A tailless drone is kept straight by a fin on each wing tip; this is the left one, 300 a year. Its datum is the spar's axis where it meets the flat tip face. The tip's chord runs from 65 mm ahead of the datum to 100 mm behind it. A nylon knee stands out 7.2 mm from the face, 9.4 mm wide and 33 mm long, pointing down and 36° aft. From it a 3 mm carbon stay, centred 4.7 mm out from the face, continues to 121 mm below the datum. The ground is 130 mm below. The span limit allows 8 mm outboard of the face. The foot meets the ground first and may take 10 N sideways. An abrasion guard is bonded along the inner face's front and lower edges.

The stay and knee are there to carry the 10 N, so the fin itself only has to be an area that holds its shape and survives knocks. EPO foam does that at little mass.

The inner face is flat. It bonds to the tip and guard, and it is also the mould's parting face, so the tool is simple.

The fin uses the full 8 mm of room at its thickest, which is just more than the 7.2 mm knee needs. From there it thins to 3 mm edges, the least that foam beads fill. The front edge sweeps aft to a foot about 132 mm long, which moves the area aft, where it steadies the aircraft more. The top follows the wing's upper surface.

The knee passes through a tapered window, which runs straight up and out through the top, 9.5 mm wide with the same taper. If it were closed above the knee, the foam there would be only 2.9 mm thick at the inner face and would thin to nothing about 6.7 mm out, so beads wouldn't fill it. The knee's outer corner stands about 0.5 mm out of the top. The stay lies in a 3.1 mm groove that is open on the outer face and runs out at the foot, so the stay can slide up into the knee after the fin is on the wing.

CAD program (CadQuery, mm):

```python
"""Left fin, on the aircraft's axes: x along the right wing from the middle, y forward, z up from the ground. The spar's axis meets the left tip face at (-742, -131.1, 130)."""

import math
import cadquery as cq

SPAN = 1500
CHORD_Z = 130  # chord plane, and the parting of the wing moulds
SEAM_X = 145  # where a panel meets the body
FIN_T = 8
TIP_X = SPAN / 2 - FIN_T
ROOT_LE, ROOT_TE = 190, -104
TIP_LE, TIP_TE = -66, -231
UP, DOWN = 0.046, 0.049  # section above and below the chord plane, of the chord
CREST = 0.3  # thickest place, of the chord
TE_LAND = 3  # thinnest edge that foam beads fill
DRAFT = 1.5
LE_SWEEP = math.degrees(math.atan((ROOT_LE - TIP_LE) / (TIP_X - SEAM_X)))
TE_SWEEP = math.degrees(math.atan((ROOT_TE - TIP_TE) / (TIP_X - SEAM_X)))
FIN_FRONT, FIN_TAIL = ((-214, 1.2), (-180, 9), (-141, 36), (-105, 66), (-81, 100)), (-345, 16)  # (y, z) from the foot up the front edge; the aft corner
FIN_LAND = 3
FIN_ROWS = ((FIN_LAND, 0, 0, 1), (5.5, 3, 16, 0.86), (7.3, 10, 36, 0.55), (FIN_T, 20, 54, 0.15))  # thickness, set back in front, set back behind, share of the crest
KNEE_LEG = (9.4, 24, 7.2)
STAY_D, STAY_L, STAY_FROM, STAY_RAKE, STAY_OUT = 3, 145, 4.5, 36, 4.7  # a carbon rod from the knee to the foot, sunk in the fin's outer face
SPAR_FROM = (240, 15)
SPAR_TO = (TIP_X + 3, -132)


def tan(degrees):
    return math.tan(math.radians(degrees))


def cos(degrees):
    return math.cos(math.radians(degrees))


def sin(degrees):
    return math.sin(math.radians(degrees))


def edges_at(x):
    """A panel's leading and trailing edge."""
    return ROOT_LE - (x - SEAM_X) * tan(LE_SWEEP), ROOT_TE - (x - SEAM_X) * tan(TE_SWEEP)


def swell(y, side, front, back, nose, run, blunt, depth):
    """A section's height over (side 1) or under (-1) its middle line: a round nose, and a run-out with a little reflex."""
    a, b = max(1 - (front - y) / (nose * (1 - 0.12 * side)), 0), max(1 - (y - back) / run, 0)
    full = math.sqrt(max(1 - a * a, 0)) * max(1 - b ** (2.6 - 1.1 * blunt - 0.1 * side), 0) ** blunt
    return depth * full + side * TE_LAND / 2 * (front - y) / (front - back)


def wing_z(x, y, side):
    front, back = edges_at(x)
    chord = front - back
    return CHORD_Z + swell(y, side, front, back, CREST * chord, (1 - CREST) * chord, 1, chord * (UP if side > 0 else -DOWN))


def section_points(x, front, back, height, count=24):
    """From the trailing edge along the underside, round the nose and back over the top."""
    turn = 170 / count
    ys = [(k, front + (back - front) * (1 - cos(k * turn)) / (1 - cos(170))) for k in range(-count, count + 1)]
    return [cq.Vector(x, y, height(x, y, 1 if k > 0 else -1)) for k, y in ys]


SPAR_WAY = (cq.Vector(SPAR_TO) - cq.Vector(SPAR_FROM)).normalized()


def on_spar(x):
    return cq.Vector(*SPAR_FROM, CHORD_Z) + SPAR_WAY * ((x - SPAR_FROM[0]) / SPAR_WAY.x)


STAY_WAY = cq.Vector(0, -sin(STAY_RAKE), -cos(STAY_RAKE))
KNEE = cq.Plane(on_spar(TIP_X), STAY_WAY, (1, 0, 0))  # on the right wing's tip face: x down the stay, z outboard
STAY = cq.Plane(KNEE.toWorldCoords((STAY_FROM, 0, STAY_OUT)), (1, 0, 0), STAY_WAY)


def trough(d, place, length, rise=10):
    """A round-bottomed groove along the place's z, open toward its x."""
    r = d / 2
    return (
        cq.Workplane(place)
        .moveTo(0, -r)
        .lineTo(rise, -r)
        .lineTo(rise, r)
        .lineTo(0, r)
        .threePointArc((-r, 0), (0, -r))
        .close()
        .extrude(length)
    )


def fin_front(insets):
    """The points of the front edge, each set in from the edge."""
    line = [cq.Vector(p) for p in (FIN_TAIL, *FIN_FRONT, (TIP_LE, CHORD_Z))]
    return [p + cq.Vector(0, 0, 1).cross(b - a).normalized() * inset for a, p, b, inset in zip(line, line[1:], line[2:], insets)]


def fin_outline(x, front=0, back=0, crest=1):
    """The wing tip's upper line, down the back edge, along the foot and up the swept front edge."""
    nose, tail = TIP_LE - front, TIP_TE + back
    top = [cq.Vector(x, nose + (tail - nose) * (p.y - TIP_LE) / (TIP_TE - TIP_LE), CHORD_Z + (p.z - CHORD_Z) * crest) for p in section_points(TIP_X, TIP_LE, TIP_TE, wing_z, 12)[12:]]
    edge = [cq.Vector(x, p.x, p.y) for p in fin_front([front] * len(FIN_FRONT))] + top[:1]
    foot = cq.Vector(x, FIN_TAIL[0] + back + 0.7 * front, FIN_TAIL[1] + 0.7 * front)
    ways = [(edge[0] - foot).normalized(), (edge[-1] - edge[-2]).normalized()]
    return cq.Wire.assembleEdges([
        cq.Edge.makeSpline(top, parameters=[float(k) for k in range(len(top))]),
        cq.Edge.makeLine(top[-1], foot),
        cq.Edge.makeLine(foot, edge[0]),
        cq.Edge.makeSpline(edge, tangents=ways),
    ])


def fin_form():
    land = cq.Solid.extrudeLinear(fin_outline(TIP_X), [], cq.Vector(FIN_LAND, 0, 0))
    crown = cq.Solid.makeLoft([fin_outline(TIP_X + t, *row) for t, *row in FIN_ROWS])
    return cq.Workplane(obj=land).union(cq.Workplane(obj=crown))


def window_outline(out, grow=0):
    """Round the knee's leg, and from the knee straight up."""
    wide, long, _ = KNEE_LEG
    r, rise = (wide + 0.1) / 2 + grow, 15 + grow
    c, s = cos(STAY_RAKE), sin(STAY_RAKE)
    return (
        cq.Workplane(KNEE)
        .workplane(offset=out)
        .moveTo(long, -r)
        .threePointArc((long + r, 0), (long, r))
        .lineTo(0, r)
        .threePointArc((-r * sin(STAY_RAKE / 2), r * cos(STAY_RAKE / 2)), (-r * s, r * c))
        .lineTo(-r * s - rise * c, r * c - rise * s)  # straight up and out: beads wouldn't fill a bridge over the knee
        .lineTo(r * s - rise * c, -r * c - rise * s)
        .lineTo(r * tan(STAY_RAKE / 2), -r)
        .close()
        .val()
    )


def fin_cuts():
    """Sunk from the outer face: a window for the knee's leg, open at the top, and the stay's groove, which runs out at the foot."""
    depth = FIN_T + 3
    window = cq.Solid.makeLoft([window_outline(-1), window_outline(depth - 1, depth * tan(DRAFT))], True)
    return [cq.Workplane(obj=window), trough(STAY_D + 0.1, STAY, STAY_L + 15)]


def make_right_fin():
    fin = fin_form()
    for cut in fin_cuts():
        fin = fin.cut(cut, clean=False)
    return fin


right = make_right_fin()

result = right.mirror("YZ")
```
